Inside each of a vehicle's two tracks, a carrier holds the idler wheel and is pushed rearward to tension the track. With x rearward from a fixed block's middle, heights from its M12 jack screw's axis and widths from the track's middle, the screw's tip is at x 79; a slide plate, on the outboard side only, spans 14 to 26 mm out, ends at x 145, and has a window 52.2 long and 34 high centred at x 109 and four M6 clearance holes at x 90 and 122, 25 above and below. The idler's axle, at x 199 and 9 below, has a 6 mm collar between two 25 x 52 x 15 bearings, and its discs stand 54 apart; shocks reach 5 kN along and 4 kN upward, in mud, and 80 carriers are needed a year.

The upward shock bends the carrier about the slide plate. It therefore has a tenon, 52 long and 33.9 high, that fills the plate's window and passes the load by shape; the four M6 screws only hold it there. The jack screw pushes on the flat front end, in line with the track's middle.

Beside the plate the body is 28 mm thick and 65 high: at the rear screw holes, 4000 × 77 mm on 13 200 mm³ gives 23 MPa. Round the axle it widens to 46, which leaves 4 mm to each disc.

Both bearing seats are one 52 mm bore, between a 5 mm lip and a circlip groove, so they can't be out of line. The wall round the bore is 18 mm.

Step and tenon are cut on both faces, so one part serves either track. It is milled from 6061-T6 in two settings.

CAD program (CadQuery, mm):

```python
"""Idler carrier. Step and tenon are on both faces, so that it serves either track."""

import cadquery as cq

SIDES = (-1, 1)
BEARINGS = {6004: (20, 42, 12), 6205: (25, 52, 15), 6208: (40, 80, 18)}  # bore, outside, width
CIRCLIPS = {42: (1.75, 44.5, 1.85, 4.1, 5.9), 52: (2, 55, 2.15, 4.7, 6.7), 80: (2.5, 83.5, 2.65, 7, 8.5)}  # DIN 472: thickness, groove, its width, ring, lug
LEAD_IN = 0.5
LUG_H = 17
BAND_T = 16
RUN_Z = LUG_H + BAND_T  # the face that the wheels run on
IDLER_R = 96
IDLER_Y = 474
IDLER_Z = RUN_Z + IDLER_R
AXLE_COLLAR = 3
TENSIONER_Z = 138
TENSIONER_H = 65
BLOCK_Y = 275
SLIDE_IN = 14
SLIDE_TO = 145
SLIDE_PLAY = 0.1
TENON_FROM, TENON_TO, TENON_H = 83, 135, 34  # the tenon's ends along x, and the height of the slide plate's window
CLAMP_RISE = 25
CARRIER_SCREWS = (90, 122)
CARRIER_FROM, CARRIER_W, CARRIER_R = 79, 46, 38


def drilled(body, points, z, d, depth):
    return body.cut(cq.Workplane("XY", origin=(0, 0, z)).pushPoints(points).circle(d / 2).extrude(-depth))


def lead_in(body, point, z, d, size=LEAD_IN):
    return body.cut(cq.Workplane(obj=cq.Solid.makeCone(d / 2, d / 2 + size, size, pnt=cq.Vector(*point, z - size))))


def bearing_seat(body, point, z, size, width):
    """A bore through width for two bearings, between a lip and a circlip."""
    _, outside, wide = BEARINGS[size]
    _, groove, slot, _, _ = CIRCLIPS[outside]
    body = drilled(body, [point], z, outside - 7, width)
    body = drilled(body, [point], z, outside, width / 2 + AXLE_COLLAR + wide)
    body = drilled(body, [point], z + AXLE_COLLAR + wide + slot - width / 2, groove, slot)
    return lead_in(body, point, z, outside)


CARRIER_HOLES = [(x, s * CLAMP_RISE) for x in CARRIER_SCREWS for s in SIDES]
TENON_AT = ((TENON_FROM + TENON_TO) / 2, 0)
IDLER_AT = (IDLER_Y - BLOCK_Y, IDLER_Z - TENSIONER_Z)

eye = cq.Workplane("XY", origin=(*IDLER_AT, -CARRIER_W / 2)).circle(CARRIER_R + 6).extrude(CARRIER_W)
carrier = (
    cq.Workplane("XY", origin=(CARRIER_FROM, 0, 0))
    .box(IDLER_AT[0] - CARRIER_FROM - 10, TENSIONER_H, CARRIER_W, centered=(False, True, True))
    .union(eye)
    .edges("|Z")
    .edges(cq.selectors.BoxSelector((CARRIER_FROM + 1, -TENSIONER_H, -CARRIER_W), (IDLER_AT[0] - 1, TENSIONER_H, CARRIER_W)))
    .fillet(12)
)

steps = (
    cq.Workplane("XY", origin=(1 + SLIDE_TO / 2, 0, 0))
    .pushPoints([(0, 0, s * (SLIDE_IN + CARRIER_W / 2)) for s in SIDES])
    .box(SLIDE_TO, 2 * TENSIONER_H, CARRIER_W)
)
tenon = (
    cq.Workplane("XY", origin=(*TENON_AT, 0))
    .box(TENON_TO - TENON_FROM, TENON_H - SLIDE_PLAY, CARRIER_W)
    .edges("|Z")
    .fillet(4)
)
carrier = carrier.cut(steps).union(tenon)

carrier = bearing_seat(carrier, IDLER_AT, CARRIER_W / 2, 6205, CARRIER_W)
carrier = drilled(carrier, CARRIER_HOLES, SLIDE_IN, 6, 2 * SLIDE_IN)

result = carrier
```
